Service staff working from the side must be able to take off the cover of a battery module's narrow right-hand channel, which is open to rain, while another module stands on top with its own covers starting at a height of 493 mm. Taking the ground, the module's right outer plane and its rear plane as datum, the cover hangs on the case's 1.5 mm back, which ends 12 mm inward with its rear face 1.5 mm forward and has two cradles with tops at 71.8 and 421.8 mm and a lip 2 mm high from 3.5 to 6 mm inward; the case's screw tabs lie 1.5 mm inward, with 5.4 mm holes 167 mm forward at 69, 269 and 469 mm, in which M4 threads begin 2.1 mm inward. The front cover begins 180 mm forward, the case wall is 21 mm inward, a relief valve opens to 4 mm inward, and 10,000 covers a year are needed.

Nobody can reach behind the module, so the rear edge must hold without screws. I give the cover two hooks there and three countersunk M4 screws near the front.

It is one sheet of 1.5 mm DC01, lanced and blanked in a die and folded once on the brake. At 1.5 mm its inner face stays 2.5 mm clear of the open relief valve.

The rear edge folds in by 25 mm and lies on the outside of the case's back. Two tabs, 16 mm wide, are lanced from this fold and stepped forward, so they grip the back from inside. The slot between tab and fold is 2.3 mm for a 1.5 mm sheet, which leaves room for paint.

Each tab stands in a cradle. To free it, the cover rises 2.5 mm over the 2 mm lip and comes out sideways. Its top edge is at 490 mm, so 0.5 mm remains below the next cover, less the paint.

The part in build123d (millimetres):

```python
"""Side cover. The module's right outer plane is x = 0, its rear plane y = 120 and the ground z = 0; inward is -x, forward is -y."""

import math
from itertools import pairwise
from build123d import *

HEIGHT = 490
DEPTH = 240
FRONT, BACK = -DEPTH / 2, DEPTH / 2
SHEET = 1.5  # case and side covers; also the fold's inside radius, while the tabs have half of it
RELIEF = 2
SKIN_LOW = 3  # lower edge of all covers
SKIN_H = HEIGHT - SKIN_LOW
COVER_DEEP = 60
RIM_Y = FRONT + COVER_DEEP
CASE_BACK = BACK - SHEET
SIDE_SCREW_Y, SIDE_SCREW_Z = -47, (69, 269, 469)
SIDE_SINK = 8
SIDE_HOLE = 5.8
SIDE_RETURN = 25
SIDE_SEAM = 1.2
HOOK_W, HOOK_L, HOOK_ROOT, HOOK_STEP, HOOK_Z = 16, 14, 7.5, 3.8, (80, 430)  # lanced tabs that take the case's back with its paint
CUT = Mode.SUBTRACT


def block(x0, x1, y0, y1, z0, z1, mode=Mode.ADD):
    """A box between its faces, in the open part."""
    with Locations(((x0 + x1) / 2, (y0 + y1) / 2, (z0 + z1) / 2)):
        Box(abs(x1 - x0), abs(y1 - y0), abs(z1 - z0), mode=mode)


def folded(points, t, r=None):
    """The section of a folded sheet: one face runs through the points, the metal lies on their left. r: the inside radius, or one for each bend."""
    radii = r if isinstance(r, tuple) else [r or t] * len(points)
    near = [Vector(*p) for p in points]
    ways = [(b - a).normalized() for a, b in pairwise(near)]
    lefts = [Vector(-w.Y, w.X) for w in ways]
    far = [p + (m + n) * (t / (1 + m.dot(n))) for p, m, n in zip(near, [lefts[0], *lefts], [*lefts, lefts[-1]])]
    with BuildSketch(mode=Mode.PRIVATE) as section:
        Polygon(*near, *far[::-1], align=None)
        for k, ((before, after), radius) in enumerate(zip(pairwise(ways), radii), 1):
            outer, inner = (near[k], far[k]) if before.cross(after).Z > 0 else (far[k], near[k])
            fillet(section.vertices().sort_by_distance(inner)[0], radius)
            fillet(section.vertices().sort_by_distance(outer)[0], radius + t)
    return section.sketch


def side_panel(back_return):
    """A left-hand panel with its countersinks and the return at the back."""
    with BuildPart(mode=Mode.PRIVATE) as panel:
        with BuildSketch(Plane.XY.offset(SKIN_LOW)):
            add(folded([(back_return, BACK), (0, BACK), (0, RIM_Y + SIDE_SEAM)], SHEET))
        extrude(amount=SKIN_H)
        with Locations(*[Location((0, SIDE_SCREW_Y, z), (0, -90, 0)) for z in SIDE_SCREW_Z]):
            CounterSinkHole(SIDE_HOLE / 2, SIDE_SINK / 2, SHEET, counter_sink_angle=90)
    return panel.part


knee = HOOK_ROOT + SHEET / 2 * math.tan(math.radians(45 / 2))
tip = HOOK_ROOT + HOOK_L - HOOK_STEP * (math.sqrt(2) - 1)
with BuildPart() as cover:
    add(side_panel(SIDE_RETURN))
    for z in HOOK_Z:
        block(HOOK_ROOT - RELIEF, HOOK_ROOT + HOOK_L, CASE_BACK, BACK, z - HOOK_W / 2, z + HOOK_W / 2, CUT)
    with BuildSketch(*[Plane.XY.offset(z) for z in HOOK_Z]):
        add(folded([(tip, BACK - HOOK_STEP), (knee + HOOK_STEP, BACK - HOOK_STEP), (knee, BACK), (HOOK_ROOT - RELIEF, BACK)], SHEET, SHEET / 2))
    extrude(amount=HOOK_W / 2, both=True)
    mirror(about=Plane.YZ, mode=Mode.REPLACE)

result = cover.part
```
